A wheel drive bolts to the outside of a 1.5 mm steel wall and would make it flex. Please design the stiffener that sits against the wall's inside face, one per wheel, 800 a year.

Datum: the wheel axis at that inside face. The drive is 42.6 mm round and passes through a 43 mm hole in the wall. Four nuts stand on the inside face at 52 mm along by 30 mm up, centred on the axis; their heads are 8.7 mm across. The floor is 27.5 mm below the axis and the wall's upper edge 85 mm above. Circuit boards and nuts leave 41 mm free to each side.

In a turn the wheel puts 5.3 N m into the wall, about the robot's fore-and-aft line, in either direction. Potholes add shocks. The inside is dry, but the part is fitted before the wall is painted.

The moment bends the wall as an upright beam, so depth square to the wall is what counts. I fold a channel from 2 mm DC01: 78 wide, with legs 20 deep. It is spot-welded to the wall and powder-coated with it.

The weakest section is level with the nuts, where their holes and the drive's both cut the web. Over the channel's width the wall alone has about 34 × 1.5³ / 12 = 10 mm⁴ there. The channel has about 4,800, most of it from the legs, which the holes do not touch. At 5.3 N m that is some 14 MPa.

It runs from 25.5 below the axis to 80 above, nearly the wall's full height, so the load spreads towards the floor and the upper edge.

The bore is 44, to clear the drive by 0.7 all round. Four holes of 9.5 clear the nuts' heads, so the channel lies flat on the wall.

The part in OpenSCAD (millimetres):

```openscad
// Motor channel. Stands behind a wheel drive, spot-welded to the wall, and leads
// the wheel's moment towards the floor and the wall's upper edge. The origin is on
// the wheel axis, at the wall's inside face; y points up and z out of the robot.

$fn = 96;
eps = 0.01;

TYRE_D = 160;
AXLE_Z = TYRE_D / 2;
CHANNEL_T = 2;
CHANNEL_W = 78;
CHANNEL_LEG = 20;
CHANNEL_Z = [54.5, 160];
CHANNEL_BORE = 44;  // clear of the drive and of its nuts
CHANNEL_HOLE = 9.5;
FLANGE_SCREWS = [52, 30];
BOTH = [1, -1];

// The four corners of a rectangle.
function corners(size) = [for (i = BOTH, k = BOTH) [i * size[0] / 2, k * size[1] / 2]];

// A rectangle from bottom to top, with its two upper corners rounded.
module arched(width, bottom, top, r) {
    hull() {
        for (i = BOTH)
            translate([i * (width / 2 - r), top - r])
                circle(r);
        translate([-width / 2, bottom])
            square([width, top - r - bottom]);
    }
}

// Section of a folded sheet, open at the bottom; every inside radius is one thickness.
module folded(width, leg, t) {
    difference() {
        arched(width, -leg, 0, 2 * t);
        arched(width - 2 * t, -leg - eps, -t, t);
    }
}

// The way for a wheel drive, and the four holes round it.
module drive_holes(bore, hole) {
    circle(d = bore);
    for (p = corners(FLANGE_SCREWS))
        translate(p)
            circle(d = hole);
}

low = CHANNEL_Z[0];
high = CHANNEL_Z[1];

difference() {
    translate([0, high - AXLE_Z, 0])
        rotate([90, 0, 0])
            linear_extrude(high - low)
                folded(CHANNEL_W, CHANNEL_LEG, CHANNEL_T);
    translate([0, 0, -CHANNEL_T - eps])
        linear_extrude(CHANNEL_T + 2 * eps)
            drive_holes(CHANNEL_BORE, CHANNEL_HOLE);
}
```
